Two aluminium rings form the rim of a rover's wheel. Thirty M5 screws pull them together. At ten of these, spoke tips fill the gap; this part fills it at the other twenty.

- Gap: 9.52 mm, the same as the two spoke tips together.
- Datum: the screw's axis. The rings' inner edge is 8.5 mm from it, and nothing may stick out there to catch stones.
- Each screw clamps with about 5 kN.
- Slipped in one at a time while the wheel lies flat and one ring is already in place.
- Outdoors, touching aluminium on both faces.
- 240 a year, so it should be quick to make.

If this piece is shorter than the spoke tips, the screws bend the rings; if it is longer, the tips aren't gripped. So its length is 9.52 mm, and its ends are turned square.

The 5.5 mm bore clears the screw. With 10.5 mm outside and a 0.4 mm chamfer, each end has about 50 mm² to press on, and 5 kN makes 100 MPa. That is well below the yield of 6061-T6. The edge lies 5.25 mm from the screw, 3.25 mm inside the edge of the rings.

Aluminium against aluminium avoids a corroding pair and keeps weight off the rim. With 240 a year, a plain ring suits a bar-fed lathe: drill, turn, chamfer, part off. Both ends are alike, so the fitter needn't look which way it goes.

CAD program (FreeCAD, mm):

```python
"""Rim spacer."""

import FreeCAD as App
import Part
from FreeCAD import Vector

T_MID = 4.76
CLEAR = {3: 3.4, 4: 4.5, 5: 5.5, 6: 6.6, 8: 9, 10: 11, 12: 13}

part = Part.makeCylinder(5.25, 2 * T_MID)
rims = [e for e in part.Edges if isinstance(e.Curve, Part.Circle)]
part = part.makeChamfer(0.4, rims)
part = part.cut(Part.makeCylinder(CLEAR[5] / 2, 2 * T_MID + 2, Vector(0, 0, -1)))

result = part
Part.show(result)
```
